A small bearing carrier is wanted for the front roll pivots at a walking robot's hips and ankles, 1,200 a year.

It sits on the inner face of a sheet lug; call that face z = 0, with the pivot axis at its centre. The lug is 1.5 or 2 mm thick, with an 8 mm hole on the axis and four M2 clearance holes on a 14 mm circle. M2 × 6 screws come through from the lug's far side.

The bearing is 6 × 10 × 3 mm, and its far face should stand at z = 4.5. A 5.97 mm sleeve slides through its inner ring, from z = 0 to 5. The M3 screw that clamps the sleeve has a 5.7 mm head and goes in through the lug. From z = 5 on, a neighbouring bracket rocks ±45°, so stay below it.

The worst load is 82 N across the axis, from a stalled pitch servo. Dust is the only dirt indoors.

Everything here is round about one axis except the four threads, so I turn it from 6061-T6 bar and tap the threads in a jig.

**Fits.** The bearing presses into a 9.99 mm seat, 3 mm deep. On the other side a 7.9 mm spigot enters the lug's 8 mm hole and centres the housing, so the screws only clamp. The spigot is 1.2 mm long and stays inside even the 1.5 mm lug.

**Bore.** A 6.5 mm hole runs through the spigot and lets the 5.7 mm screw head reach the sleeve. The seat's floor has a relief 8 mm across and 0.3 mm deep, so it supports the outer ring and never rubs on the inner one.

**Outside.** The body is 19 mm across, which leaves 1.5 mm of metal outside the M2 threads. It is 4.5 mm thick, 0.5 mm short of the rocking bracket, and tapped right through.

The part is anodised with the seat masked, because a coating there would spoil the press fit.

The part in build123d (millimetres):

```python
"""Pivot housing. Holds the roll axis' front bearing; it lies on the lug's inner face at z = 0."""

import math
from build123d import *

M2 = 2
DISC_D = 19
DISC_PITCH_R = 7
CENTRE_HOLE = 6.5
PIVOT_T, PIVOT_HOLE = 4.5, 8
PIVOT_SPIGOT, SPIGOT_H = PIVOT_HOLE - 0.1, 1.2  # centres the housing in the lug
BEARING_D = 10
BEARING_W = 3
BEARING_RELIEF = (8, 0.3)
BEARING_SEAT = BEARING_D - 0.01  # N7


def polygon(corners):
    """A face through the corners, each rounded by its radius if it has one."""
    marks, edges = [], []
    for before, corner, after in zip([corners[-1], *corners], corners, [*corners[1:], corners[0]]):
        at = Vector(*corner[:2])
        back, on = (Vector(*before[:2]) - at).normalized(), (Vector(*after[:2]) - at).normalized()
        radius, half = (corner[2] if len(corner) > 2 else 0), math.radians(back.get_angle(on)) / 2
        reach = radius / math.tan(half)
        marks.append((at + back * reach, at + (back + on).normalized() * (radius / math.sin(half) - radius) if radius else None, at + on * reach))
    for (start, middle, end), following in zip(marks, [*marks[1:], marks[0]]):
        if middle is not None:
            edges.append(Edge.make_three_point_arc(start, middle, end))
        if (following[0] - end).length > 1e-6:
            edges.append(Edge.make_line(end, following[0]))
    face = Face(Wire(edges))
    return face if face.normal_at().Z > 0 else -face


def ring(d, at=(0, 0), turn=0, r=DISC_PITCH_R):
    """Four holes on the 14 mm screw circle, or on another."""
    return [(at[0] + r * math.cos(a), at[1] + r * math.sin(a), d) for a in (math.radians(turn + 90 * k) for k in range(4))]


PLANES = {"x": (Plane.YZ, Vector(1, 0, 0)), "y": (Plane.XZ, Vector(0, 1, 0)), "z": (Plane.XY, Vector(0, 0, 1))}


def prism(axis, start, end, sketch, mode=Mode.ADD):
    """Extrudes a sketch along an axis; its (u, v) are the two other axes in their order."""
    plane, way = PLANES[axis]
    extrude(sketch.moved(Pos(way * min(start, end)) * plane.location), abs(end - start), dir=way, mode=mode)


def post(axis, start, end, at, d, mode=Mode.ADD):
    prism(axis, start, end, Face(Wire.make_circle(d / 2, Plane((*at, 0)))), mode)


def bore(axis, start, end, at, d):
    post(axis, start, end, at, d, Mode.SUBTRACT)


def revolved(profile):
    """Turns a half section (radius, z) about z."""
    revolve(polygon(profile).moved(Plane.XZ.location), Axis.Z)


r, seat, hole, spigot, c = DISC_D / 2, BEARING_SEAT / 2, CENTRE_HOLE / 2, PIVOT_SPIGOT / 2, 0.3
floor, (relief_d, relief) = PIVOT_T - BEARING_W, BEARING_RELIEF
with BuildPart() as part:
    revolved([(hole, -SPIGOT_H), (spigot - c, -SPIGOT_H), (spigot, c - SPIGOT_H), (spigot, 0), (r, 0), (r, PIVOT_T - c), (r - c, PIVOT_T), (seat + c, PIVOT_T), (seat, PIVOT_T - c),
              (seat, floor), (relief_d / 2, floor), (relief_d / 2, floor - relief), (hole, floor - relief)])
    for *at, d in ring(M2):
        bore("z", 0, PIVOT_T, at, d)

result = part.part
```
